- Job: the fixed half of a bolted joint that carries a small wind turbine on its mast.
- Datum: the joint face, on the mast's axis.
- Above: a steel flange, 115 mm across, with four M12 bolts on an 85 mm circle. Their 24 mm washers also bear on this part's underside.
- Below: the mast, a steel tube 51 mm outside with a 3 mm wall. The installer fixes the part to it for good.
- A ring of 3 mm wire, 51 mm outside, lies on the tube's end and must stay below the joint face.
- Load: 450 N sideways, 146 mm above the joint, and 27 N·m of tilting across it.
- Outdoors, in rain.
- 20,000 a year.

The part must be welded to a steel tube, so it is S235, cut from plate and then faced and bored. Round blank and holes follow the upper flange: 115 mm across, four 14 mm holes on 85 mm.

The thickness comes from what sits in the bore. The tube stops 4 mm below the joint face, which leaves 1 mm over the 3 mm wire ring. Another 10 mm of bore then guides the tube, so the plate is 14 mm. The bore is plain and doesn't stop the tube, so the installer sets the 4 mm with a gauge before welding. The bore is 51.3 mm, which slips over a tube of nominal size; one that runs larger must be dressed.

The weld goes underneath, where the washers reach in to 30.5 mm from the axis. The tube ends at 25.5 mm, leaving 5 mm for the bead. The load tilts the joint with 450 × 0.146 = 66 N·m one way and 27 the other, under 1 kN on any bolt. Paint keeps the rain off the steel. In a weld it makes fumes and pores, so the installer first strips flange and tube to bare steel where the bead goes. Welding also burns the paint nearby, so the weld and the steel round it are painted afterwards.

The part in build123d (millimetres):

```python
"""Pole flange. Its underside is z = 0, and the joint face is z = 14."""

from build123d import *

FLANGE_D, FLANGE_BOLTS, FLANGE_PCD, FLANGE_HOLE = 115, 4, 85, 14  # EN 1092-1 DN25
POLE_FLANGE_T = 14
FLANGE_CHAMFER = 1
POLE_D = 51  # EN 10220 tube
POLE_PLAY = 0.3
UP = (Align.CENTER, Align.CENTER, Align.MIN)


def flange_holes():
    return PolarLocations(FLANGE_PCD / 2, FLANGE_BOLTS)


thickness = POLE_FLANGE_T
bore = POLE_D + POLE_PLAY

with BuildPart() as plate:
    Cylinder(FLANGE_D / 2, thickness, align=UP)
    chamfer(plate.edges().filter_by(GeomType.CIRCLE), FLANGE_CHAMFER)
    Hole(bore / 2)
    with flange_holes():
        Hole(FLANGE_HOLE / 2)

result = plate.part
```
